In a pool cleaner, a rotor turned only by the pump's swirl (27 to 39 N mm, leftward from above) must send all the water to one of two outlets, at +Y or -Y, until a swinging fin releases it; heights are from the pool floor, the rest from the pump's axis. It hangs on a 7 mm boss between a washer at 161 and ribs at 166.4, is guided by a 57.8 mm land up to height 111, and clears a duct 57.2 mm across that ends at 136.5; the outlets, 30 mm wide from 137 to 166, begin at radius 62.3. The fin turns about X at height 118, up to 30 degrees each way, and has cranks from X ±51.5 outward, whose 4.5 mm acetal pins reach in to X ±35 and stand 2.5 mm above its axis and 20 mm to the side (-Y at +X, +Y at -X) when upright: the rotor must tilt the fin, stay held while it leans over 5.5 degrees, and go free below that; 50,000 a year.

Acetal slides wet on the ABS boss with little friction, and one moulding can hold bearing, nozzle and cam. On the pins, which are acetal too, it rubs and wears more, but their load is light.

A shroud with 2 mm walls closes over the duct. Its 7.4 mm bore turns on the boss, and its foot, 58.4 mm inside, runs round the land. One nozzle, 21 × 24 mm at the mouth, reaches to radius 60.5. Three thin vanes under the roof catch the swirl.

Outside stand two blades. A 45° ramp lifts a crank pin and tilts the fin by 11.5°; a stop behind it then meets the pin with the nozzle at an outlet. At 39 N mm the pin presses the stop with about 1 N, so friction could hold the fin tilted. The stop is therefore curved about a point 6 mm under the fin's axis, and its push helps the fin upright: with a lever of 4.3 mm against the friction's 22 mm, it makes up for a coefficient of about 0.2. Acetal on acetal can have more; if the fin then sticks, it comes free when the pump rests, for 3 s in every 2 minutes. The stop's end is square, so the pin drops off cleanly at 5.5°. Ramp, stop and nozzle grow from the shroud with radii.

The model, in CadQuery:

```python
"""Diverter."""

import math
import cadquery as cq

RIB_DRAFT = 0.6
ROOT_R = 0.6
PLAY = 0.2  # a side, in wet plain bearings
BIG_BOSS = 7
PIVOT_Z = 118
FIN_SWING = 30
SHROUD_R, SHROUD_WALL, SHROUD_Z, SHROUD_TOP = 29.2, 2, 107, 166
SPINDLE_Z = 161
HUB_D = 11.4
NOZZLE_W, NOZZLE_LOW, NOZZLE_HIGH, NOZZLE_R = 21, 139, 163, 60.5
VANES, VANE_R, VANE_T = 3, 14, 1
CRANK_PIN_AT = (-20, 2.5)
CRANK_PIN_D = 4.5
CAM_ROOT, CAM_X, CAM_R, CAM_T, CAM_GAP, CREST_W = 12, 40, 50, 2, 1.8, 1.5  # the pin touches at CAM_X
TILT_HOLD, TILT_LIFT, TILT_RUN = 5.5, 11.5, 25  # of the fin: the stop holds, the ramp ends, the nozzle is square to the outlet
TOE_Z, RAMP_EDGE = 0.9, 0.4  # the ramp's foot over the shroud's rim, and the radius of its edges
STOP_SPARE = 3  # degrees of the fin that the stop reaches past its swing
STOP_OVERHANG = 6  # the stop is curved about a point so far under the fin's axis, which makes up for the pin's friction


def polar(radius, angle):
    return radius * math.cos(math.radians(angle)), radius * math.sin(math.radians(angle))


def lean(height, angle=RIB_DRAFT):
    return height * math.tan(math.radians(angle))


def turned(*corners):
    """A profile of radii and heights, turned about Z."""
    return cq.Workplane("XZ").polyline(corners).close().revolve(360, (0, 0, 0), (0, 1, 0))


def envelope(radius):
    """A plain cylinder as high as the shroud."""
    return cq.Workplane("XY", origin=(0, 0, SHROUD_Z)).circle(radius).extrude(SHROUD_TOP - SHROUD_Z)


def round_seam(body, a, b, radius):
    """Fillets the edges of the body where the skins of a and b meet."""
    skins = [cq.Compound.makeCompound(part.faces().vals()) for part in (a, b)]

    def on_seam(edge):
        middle = cq.Vertex.makeVertex(*edge.positionAt(0.5).toTuple())
        return all(middle.distance(skin) < 1e-3 for skin in skins)

    return body.edges().filter(on_seam).fillet(radius)


def nozzle_block(wall, radius, start, end):
    """The nozzle's section, grown by the wall, drawn from start to end along Y and narrowing on its way."""
    width, height = NOZZLE_W + 2 * wall, NOZZLE_HIGH - NOZZLE_LOW + 2 * wall
    return (
        cq.Workplane("XZ", origin=(0, start, (NOZZLE_LOW + NOZZLE_HIGH) / 2))
        .rect(width - 2 * radius, height - 2 * radius)
        .offset2D(radius)
        .extrude(start - end, taper=RIB_DRAFT)
    )


def shroud_body(inset=0):
    radius, top = SHROUD_R + SHROUD_WALL - inset, SHROUD_TOP - inset
    return (
        turned((0, SHROUD_Z), (radius, SHROUD_Z), (radius - lean(top - SHROUD_Z), top), (0, top))
        .rotate((0, 0, 0), (0, 0, 1), 180)
        .faces(">Z")
        .edges("%CIRCLE")
        .fillet(10 - inset)
    )


def crank_pin(tilt):
    """Y and Z of the crank pin from the fin's axis, with the fin laid back so far."""
    (y, z), (c, s) = CRANK_PIN_AT, polar(1, tilt)
    return y * c + z * s, z * c - y * s


PIN_R = CRANK_PIN_D / 2
STOP_R = math.dist(crank_pin(TILT_RUN), (0, -STOP_OVERHANG)) + PIN_R
STOP_ARC = [math.degrees(math.asin((crank_pin(tilt)[1] + STOP_OVERHANG) / (STOP_R - PIN_R))) for tilt in (TILT_HOLD, FIN_SWING + STOP_SPARE)]  # both its ends are square
CREST_Y = PIN_R + CAM_GAP + CREST_W - math.sqrt((STOP_R - PIN_R) ** 2 - (crank_pin(TILT_LIFT)[1] + STOP_OVERHANG) ** 2)
CREST_Z = crank_pin(TILT_LIFT)[1] - PIN_R


def cam_prism(*corners):
    """A section with rounded corners, true to size at CAM_X, that narrows from CAM_ROOT to CAM_R."""
    return (
        cq.Workplane("YZ", origin=(CAM_ROOT, 0, PIVOT_Z))
        .polyline(corners)
        .close()
        .offset2D(-RAMP_EDGE)
        .offset2D(RAMP_EDGE + lean(CAM_X - CAM_ROOT))
        .extrude(CAM_R - CAM_ROOT, taper=RIB_DRAFT)
    )


def cam_blades():
    """The ramp, at 45 degrees so that the pin can also push it back, and the stop behind it."""
    low, web, end = SHROUD_Z - PIVOT_Z + TOE_Z, CAM_T * math.sqrt(2), CREST_Y - CREST_W
    toe = CREST_Y + CREST_Z - low
    ramp = cam_prism((end, CREST_Z), (CREST_Y, CREST_Z), (toe, low), (toe - web, low), (end, CREST_Z + CREST_W - web))

    root, tip = lean(CAM_X - CAM_ROOT), lean(CAM_R - CAM_X)
    ring = (
        cq.Workplane("XY", origin=(0, 0, PIVOT_Z - STOP_OVERHANG))
        .polyline([
            (CAM_ROOT, STOP_R - root),
            (CAM_ROOT, STOP_R + CAM_T + root),
            (CAM_R, STOP_R + CAM_T - tip),
            (CAM_R, STOP_R + tip),
        ])
        .close()
        .revolve(360, (0, 0, 0), (1, 0, 0))
    )
    sector = cam_prism((0, -STOP_OVERHANG), *[(-y, z - STOP_OVERHANG) for y, z in (polar(CAM_R, angle) for angle in STOP_ARC)])
    stop = ring.intersect(sector)
    return [blade.intersect(envelope(CAM_R)) for blade in (ramp, stop)]


def make_room():
    """The hollow of the shroud, around its vanes and hub."""
    shell = shroud_body(SHROUD_WALL)

    # the pump's swirl turns it by these
    height = SHROUD_TOP - NOZZLE_LOW
    spread = 2 * lean(height)
    vanes = (
        cq.Workplane("XY", origin=(0, 0, SHROUD_TOP))
        .polarArray((VANE_R + SHROUD_R + 1) / 2, 30, 360, VANES)
        .rect(SHROUD_R + 1 - VANE_R + spread, VANE_T + spread)
        .extrude(-height, taper=RIB_DRAFT)
    )
    room = round_seam(shell.cut(vanes), shell, vanes, ROOT_R)

    hub_top = HUB_D / 2 + lean(SHROUD_TOP - SPINDLE_Z)
    hub = turned((0, SPINDLE_Z), (HUB_D / 2, SPINDLE_Z), (hub_top, SHROUD_TOP), (0, SHROUD_TOP))
    return round_seam(room.cut(hub), room, hub, SHROUD_WALL / 2)


def make_diverter():
    bore, corner = BIG_BOSS / 2 + PLAY, SHROUD_WALL / 2
    diverter = shroud_body()
    nozzle = nozzle_block(SHROUD_WALL, 3, 14, NOZZLE_R + 1).intersect(envelope(NOZZLE_R))
    ramp, stop = cam_blades()
    for part, root in ((nozzle, corner), (ramp, ROOT_R), (stop, corner)):
        diverter = round_seam(diverter.union(part), diverter, part, root)

    spindle_bore = turned(
        (0, SPINDLE_Z),
        (bore, SPINDLE_Z),
        (bore + 0.06, SHROUD_TOP - 0.4),
        (bore + 0.45, SHROUD_TOP),
        (0, SHROUD_TOP),
    )
    return diverter.cut(make_room()).cut(nozzle_block(0, 1.5, NOZZLE_R + 1, 14)).cut(spindle_bore)


result = make_diverter()
```
